This is the cover for the forearm of a tomato picker, 30 a year. It keeps drips and leaves out of an open-topped link with motor drivers and cables inside.

Datum is the elbow axis, at the top of the elbow's barrel. The barrel is 80 mm across. From there the link runs 275 mm to the wrist axis. It is 74.6 mm wide with its top 7 mm down. From 38 mm down it widens to 80, as far as 272 mm. There it runs in to the narrow flanks through hollow corners of 8.5 mm radius, so its full width stops at 266 mm. Round the wrist it is a bare barrel of 74.6 mm diameter, down to 58 mm. Each flank has M3 threads at 52 and 229 mm, 31 mm down.

The next link swings over the elbow from 1 mm above the datum; the picking head turns from 70 mm below it. The arm brushes through foliage at up to 300 degrees a second.

The shape is a long hood with one round end, and at 30 a year I print it in PA12 powder and paint it. Walls are 2.5 mm, and 1.9 at the rounded top edge, where the inside corner is sharp. Inside it is 75 mm wide, so it slips over the link with 0.2 mm a side. The outside comes to 80 mm, flush with the wide lower part.

The sides end 0.4 mm above that ledge. Past 273 mm they drop to 58 mm, because the wrist's barrel is bare there. At the elbow the cover's end is scooped to a 40.5 mm radius, half a millimetre off the barrel.

Its top lies 4.2 mm under the datum, clear of the link that swings above. All four screws go into the flanks, so the top has no screw hole for drips to find. The half-millimetre slit round the elbow's barrel would let them in, though, as the link's open pocket begins 1.5 mm behind it. So once the cover is screwed on, I seal the slit with silicone, of the neutral-curing kind, because the acid kind can corrode the drivers' copper. The barrel stands 4.2 mm above the cover's top, and a 3 mm fillet of sealant in that corner stays 1.2 mm under the datum. It runs out to both flanks, where the slit widens, and there it goes down to the link's top. Whoever takes the cover off cuts the sealant and lays it anew afterwards. The top edge is rounded to 4 mm, which lets leaves slide off.

The part in build123d (millimetres):

```python
"""Fore cover."""

from build123d import *

BODY_X = 176
FORE_L = 275
LINK_R = 40
SKIN = 2.5
FORE_BOTTOM, FORE_LEDGE, FORE_TOP, FORE_SCREW_Z, FORE_SCREWS = -58, -38, -7, -31, [52, 229]
FORE_SKIRT = 273  # from here its cover comes down round the wrist
HIGH = (Align.CENTER, Align.CENTER, Align.MAX)
CUT = Mode.SUBTRACT
RIGHT = (1, 0, 0)
CLEAR = {2: 2.4, 2.2: 2.5, 2.5: 2.9, 2.9: 3.3, 3: 3.4, 4: 4.5, 5: 5.5, 6: 6.6, 8: 9, 10: 11}


def spot(point, out, x=None):
    """A place on a face, with its z pointing out of the material."""
    return Location(Plane(origin=point, x_dir=x, z_dir=out))


def sunk(places, depth):
    return [place * Pos(0, 0, -depth) for place in places]


def span(x0, x1, y0, y1, z0, z1, mode=Mode.ADD):
    with Locations(((x0 + x1) / 2, (y0 + y1) / 2, (z0 + z1) / 2)):
        Box(abs(x1 - x0), abs(y1 - y0), abs(z1 - z0), mode=mode)


def disc(d, z0, z1, at=((0, 0),), mode=Mode.ADD):
    with Locations(*[(x, y, (z0 + z1) / 2) for x, y in at]):
        Cylinder(d / 2, abs(z1 - z0), mode=mode)


def holes(d, depth, places, over=0):
    with Locations(*sunk(places, -over)):
        Cylinder(d / 2, depth + over, align=HIGH, mode=CUT)


def outline(points):
    """A face from corners (u, v) or (u, v, radius)."""
    with BuildSketch() as sketch:
        with BuildLine():
            Polyline(*[p[:2] for p in points], close=True)
        make_face()
        for p in points:
            if len(p) > 2 and p[2]:
                fillet(sketch.vertices().sort_by_distance((p[0], p[1], 0))[0], p[2])
    face = sketch.face()
    return face if face.normal_at().Z > 0 else -face


def slab(face, z0, z1, mode=Mode.ADD, plane=Plane.XY):
    extrude(plane.offset(z0) * face, z1 - z0, dir=plane.z_dir, mode=mode)


def across(place):
    """The same place on the cover's other flank, mirrored about x = 0."""
    plane = Plane(place)
    flip = lambda v: Vector(-v.X, v.Y, v.Z)
    return spot(flip(plane.origin), flip(plane.z_dir), -flip(plane.x_dir))


def both(places):
    return [*places, *map(across, places)]


def on_side(points, x=BODY_X):
    return [spot((x, y, z), RIGHT) for y, z in points]


def link_sides(ys, z, x=LINK_R):
    return both(on_side([(y, z) for y in ys], x))


def hood_over(y0, y1, z0, z1, inset):
    """A link cover's outside, or with inset its inside: round at y1, square at y0. Only the outside has its top edge rounded."""
    with BuildPart() as body:
        span(inset - LINK_R, LINK_R - inset, y0, y1, z0 - inset, z1 - inset)
        disc(2 * (LINK_R - inset), z0 - inset, z1 - inset, [(0, y1)])
        if not inset:
            fillet([e for e in body.edges().group_by(Axis.Z)[-1] if abs(e.center().Y - y0) > 1], 4)
    return body.part


FORE_COVER_TOP = FORE_TOP + SKIN + 0.3

with BuildPart() as cover:
    add(hood_over(13, FORE_L, FORE_BOTTOM, FORE_COVER_TOP, 0))
    add(hood_over(12, FORE_L, FORE_BOTTOM, FORE_COVER_TOP, SKIN), mode=CUT)
    disc(2 * LINK_R + 1, FORE_LEDGE, 0, mode=CUT)  # the slit that this leaves round the elbow's barrel is sealed with silicone at fitting
    slab(outline([(20, 0), (20, FORE_LEDGE + 0.4, 14), (FORE_SKIRT, FORE_LEDGE + 0.4, 4), (FORE_SKIRT, FORE_BOTTOM - 1), (0, FORE_BOTTOM - 1), (0, 0)]), -50, 50, CUT, Plane.YZ)
    holes(CLEAR[3], SKIN + 1, link_sides(FORE_SCREWS, FORE_SCREW_Z))

result = cover.part
```
